In the side of a battery cart, an open compartment holds the hand transmitter (160 × 50 mm, 51 mm high), carries the battery's main switch and has the charger hanging below. Depths are from the skirt panel's inner face, heights from the floor. The compartment goes between two steel angles 333 mm apart, under a frame bar at 312 mm, and is welded to the panel. The front angle has an M8 thread 25 mm deep in, at 298 mm.

The charger weighs 5.2 kg and is 260 mm wide. Its flat top must lie at 203 mm, so that its inlet meets a hole in the panel. It has four M6 threads, 50 and 180 mm deep in, 160 mm apart, and its middle lies 164.5 mm behind the front angle. The switch is 72 mm square and, with its studs, 57 mm deep behind the wall that carries it. It has a 48 mm neck and four M5 screws on a 56 mm square, and its knob must be reached from outside. The tray may be up to 250 mm deep; the frame's main beam stands 490 mm in. 60 a year.

A tray open to the outside serves all three devices. It is laser-cut from one S235 sheet of 3.04 mm; both sides and the back are folded up from the floor. The back is narrower than the floor and the sides stop short of it, so the corners stay open and each wall folds without fouling the next.

The width is 329 mm, which leaves 4 mm between the angles. The tray lies against the front one, where a single 9 mm hole takes the M8 screw. The walls reach 310 mm, just under the frame bar.

The floor's underside lies at 203 mm, where the charger needs it, with four 6.6 mm holes for screws from above. The depth of 225 mm takes the transmitter lengthwise, clear of the opening.

The switch sits behind the back wall, with its neck through a 48.5 mm hole. It stands to one side, so its knob and the transmitter don't meet. Its studs end 282 mm in, which leaves 208 mm before the main beam for the cables.

The model, in FreeCAD:

```python
"""Pocket. Open toward -x, with the cart's front at -y. x = 0 is the panel's inner face; z = 0 is the top of the tray's own floor, 206 mm above the ground."""

import FreeCAD as App
import Part
from FreeCAD import Vector

SKIRT_T = 3.04
CLEAR = {3: 3.4, 4: 4.5, 5: 5.5, 6: 6.6, 8: 9, 10: 11, 12: 13.5, 16: 17.5}  # clearance holes
SIDES = (-1, 1)  # both ways from a middle
SCREW_Z = (84, 298)
HANGER_HOLE = 25
POCKET_Y = (-725, -392)
POCKET_FLOOR, POCKET_DEEP, POCKET_TOP = 206, 225, 310
POCKET_PLAY = 4  # between the welded hangers; the pocket is screwed to the front one, and its panel has slots
POCKET_W = POCKET_Y[1] - POCKET_Y[0] - POCKET_PLAY
ISOLATOR_AT = (115, 52)
ISOLATOR_NECK = 48
ISOLATOR_PITCH = 56
CHARGER, CHARGER_IN = (170, 260, 112), 30  # deep, wide, high; behind the panel
CHARGER_SCREWS = [(CHARGER_IN + CHARGER[0] / 2 + a, b) for a in (-65, 65) for b in (-80, 80)]


def bent_sheet(outer, inner, along, t, r):
    """Sheet of thickness t between two boxes, with inner bend radius r at the floor's edges that run along a direction."""
    sheet = outer.cut(inner)
    for z, radius in ((0, r), (-t, r + t)):
        bends = [
            e for e in sheet.Edges
            if isinstance(e.Curve, Part.Line)
            and abs(e.tangentAt(e.FirstParameter).dot(along)) > 0.999
            and abs(e.CenterOfMass.z - z) < 1e-4
            and e.CenterOfMass.x > 1  # not the floor's open end
        ]
        sheet = sheet.makeFillet(radius, bends)
    return sheet


def grid(middle, between):
    """Two or four spots round a middle."""
    return sorted({(middle[0] + s * between[0] / 2, middle[1] + t * between[1] / 2) for s in SIDES for t in SIDES})


POCKET_H, POCKET_RELIEF = POCKET_TOP - POCKET_FLOOR, 3
POCKET_SIDE_L, POCKET_BACK_W = POCKET_DEEP - 2 * SKIRT_T - POCKET_RELIEF, POCKET_W - 4 * SKIRT_T - 2 * POCKET_RELIEF
ISOLATOR_HOLES = [(ISOLATOR_NECK + 0.5, ISOLATOR_AT), *[(CLEAR[5], spot) for spot in grid(ISOLATOR_AT, (ISOLATOR_PITCH, ISOLATOR_PITCH))]]

t = SKIRT_T

# floor with both sides
sides = bent_sheet(
    Part.makeBox(POCKET_SIDE_L, POCKET_W, POCKET_H + t, Vector(0, -POCKET_W / 2, -t)),
    Part.makeBox(POCKET_SIDE_L, POCKET_W - 2 * t, POCKET_H, Vector(0, -POCKET_W / 2 + t, 0)),
    Vector(1, 0, 0), t, t)

# floor with the back
back = bent_sheet(
    Part.makeBox(POCKET_DEEP, POCKET_BACK_W, POCKET_H + t, Vector(0, -POCKET_BACK_W / 2, -t)),
    Part.makeBox(POCKET_DEEP - t, POCKET_BACK_W, POCKET_H, Vector(0, -POCKET_BACK_W / 2, 0)),
    Vector(0, 1, 0), t, t)

pocket = sides.fuse(back).removeSplitter()

# the hanger's screw, through the front side only
holes = [Part.makeCylinder(CLEAR[8] / 2, POCKET_W, Vector(HANGER_HOLE, 0, SCREW_Z[1] - POCKET_FLOOR), Vector(0, -1, 0))]
for d, (y, z) in ISOLATOR_HOLES:
    holes.append(Part.makeCylinder(d / 2, t + 2, Vector(POCKET_DEEP - t - 1, y, z), Vector(1, 0, 0)))
for x, y in CHARGER_SCREWS:
    holes.append(Part.makeCylinder(CLEAR[6] / 2, t + 2, Vector(x, y, -t - 1)))

for hole in holes:
    pocket = pocket.cut(hole)

result = pocket.removeSplitter()
Part.show(result)
```
